On the end of a robot's wrist shaft, an M5 screw holds a reducer's wave generator in place, and this part passes the screw's force to the generator's hub. The hub has a 14 mm bore with a keyway reaching 9.3 mm from the axis, and its face stands 0.5 mm past the shaft's end. Around it is a space 28 mm across; from the hub's face there are 9.5 mm of depth for this part and the 5 mm screw head together. The screw is tightened to about 2 kN and everything turns in grease. We need 300 a year.

A plain disc does the job. At 20 mm across it reaches past the keyway's corners by 0.4 mm, so it bears on the hub all round, and it leaves 4 mm to the wall of the surrounding space. Because the hub stands 0.5 mm proud of the shaft, the disc clamps the hub and never bottoms on the shaft.

The screw's head is 8.5 mm wide over a 14 mm bore, so the disc is bent like a small plate. At 3 mm thick, 2 kN gives about 80 MPa on average across its diameter, which DC01 sheet bears; at 1 mm it would see nine times as much and dish. Disc and head take 8 mm of the 9.5 available. It is laser-cut with a 5.5 mm hole, tumbled and zinc plated.

The part in CadQuery (millimetres):

```python
"""J6 washer."""

import cadquery as cq

CLEAR = {3: 3.4, 4: 4.5, 5: 5.5, 6: 6.6, 8: 9, 10: 11, 12: 13.5}  # ISO 273 medium
SHAFT_TAP = 5
J6_WASHER = (20, 3)


def end_washer(d, thickness, screw):
    return cq.Workplane("XY").circle(d / 2).circle(CLEAR[screw] / 2).extrude(thickness)


result = end_washer(*J6_WASHER, SHAFT_TAP)
```
